A robot thumb swings through 90° on a ground 5 mm steel shaft, and a pair of plain bearings, 300 pieces a year, carries it there. Each sits in a 6.5 mm bore through a side wall of the thumb's frame, whose outer faces are 16 mm apart and inner faces 11.2 mm apart; the carrier between them is 10.6 mm wide and should have 0.05 mm of end play on each side. An angle sensor sits 0.5 mm outside one outer face. A sideways load of 30 N at the thumb's tip puts about 215 N on each bearing and 30 N along the shaft, and the swing drive at its limit puts up to 260 N on each, in slow movement with a little grease.

Slow swinging under load on a ground shaft suits phosphor bronze, turned from bar. The pressure is modest: 260 N / (5 x 2.65 mm) = 20 MPa.

The bush also sets the thumb's end play. It is 2.65 mm long under its flange, while the wall is 2.4 mm thick, so it stands 0.25 mm proud inside. The carrier then rubs on bronze, with 0.05 mm left on each side.

The flange is 8.1 mm across and 0.4 mm thick. It stops the bush against the frame's outer face, which fixes how far it goes in, and still leaves 0.1 mm to the sensor.

The outside is 6.53 mm for a press fit in the 6.5 mm bore. Pressing closes the hole by about 0.02 mm, so I turn it to 5.05 mm to end with 0.03 mm of running play. A small chamfer at the inner end helps it start straight.

The part in FreeCAD (millimetres):

```python
"""Thumb bush."""

import FreeCAD as App
import Part
from FreeCAD import Vector

RUN = 0.03
END_PLAY = 0.05
BUSH_PRESS, BUSH_CLOSE = 0.03, 0.02  # a turned bush over its seat, and how far its bore closes when it is pressed in
SHAFT = 5
FLANGE_RIM, FLANGE_THICK = 0.8, 0.4  # a bush is pressed in up to its flange
CARRIER_HALF = 5.3
THUMB_HALF = 8
THUMB_BUSH_SEAT = 6.5


def turned(*corners):
    """Revolves a half section (radius, z) about z."""
    points = [Vector(r, 0, z) for r, z in corners]
    face = Part.Face(Part.makePolygon(points + points[:1]))
    return face.revolve(Vector(0, 0, 0), Vector(0, 0, 1), 360)


BUSHES = {"thumb": (THUMB_BUSH_SEAT, SHAFT, THUMB_HALF - CARRIER_HALF - END_PLAY)}


def bush_section(kind):
    """A bush along z from 0, with a lead-in at its upper end and a chamfered flange below."""
    seat, pin, length = BUSHES[kind]
    outside, bore, rim = (seat + BUSH_PRESS) / 2, (pin + RUN + BUSH_CLOSE) / 2, seat / 2 + FLANGE_RIM
    foot = [(bore, -FLANGE_THICK), (rim - 0.2, -FLANGE_THICK), (rim, 0.2 - FLANGE_THICK), (rim, 0)]
    return [*foot, (outside, 0), (outside, length - 0.2), (outside - 0.1, length), (bore, length)]


kind = "thumb"

bush = turned(*bush_section(kind))

result = bush
Part.show(result)
```
